- Lies under the thin roof of a sheet-metal cover, below a carrying handle, and leads the handle's pull out to the cover's side walls so that the roof does not dish.
- Datum: on the roof's inner face, midway between the side walls, on the line of the handle's screws, which runs 24 mm from the roof's front or rear edge. The roof is 1 mm steel and flat inside for 188.3 mm from side to side, where its bends begin.
- The handle's two M5 x 12 screws come up from below, 50 mm either side of the datum, and need at least 6 mm of thread in the handle.
- A panel's flange runs parallel to the line of screws, 9 mm from it. The panel's two side flanges end 7 mm from that line, stand as little as 188.4 mm apart inside, and reach up to about 3 mm below the roof.
- Load: the unit's whole weight on one handle, 130 N, or 65 N at each screw.
- Dry interior with moving air.
- Two a unit, 2,000 a year.

To spare the roof, the pull has to arrive beside the side walls. So the strap is 186 mm long, nearly the whole flat width, and its ends press up right next to the cover's bends.

It then works as a beam. Each screw pulls 65 N at 43 mm from the strap's end. Beside the 5.5 mm hole, 9.5 mm of the 15 mm width remains, and the stress is 65 x 43 / (9.5 x 4² / 6) = 110 MPa. S235 yields at 235. In 3 mm plate the same sum gives 196 MPa, which is too close, so the strap is 4 mm thick.

Thicker plate would also cost thread: 4 mm of strap and 1 mm of roof leave 7 mm of each screw in the handle.

The width of 15 mm puts its edge 7.5 mm from the line of screws, 1.5 mm clear of the panel's flange. It is a plain laser-cut bar with two holes, zinc plated.

The panel's side flanges keep the strap from being longer. Its corners reach 0.5 mm past the flanges' tips, and at 188 mm there is only 0.2 mm between each end and the flange, while the screw holes alone let the strap shift 0.25 mm either way. It can then land on a flange as the cover is lowered. At 186 mm there is 1.2 mm at each end.

CAD program (CadQuery, mm):

```python
"""Handle strap. Its underside lies at z = 0; its top, at z = 4, lies against the roof, with the datum at its middle."""

import cadquery as cq

CLEAR = {3: 3.4, 4: 4.5, 5: 5.5, 6: 6.6, 8: 9}
BAR_SPAN = 100
STRAP_L = 186  # leaves 1.2 to the panel's side flange at each end
STRAP_W = 15
STRAP_T = 4

strap = (
    cq.Workplane("XY")
    .box(STRAP_L, STRAP_W, STRAP_T, centered=(True, True, False))
    .faces(">Z")
    .workplane(origin=(0, 0, STRAP_T))
    .pushPoints([(-BAR_SPAN / 2, 0), (BAR_SPAN / 2, 0)])
    .hole(CLEAR[5])
)

result = strap
```
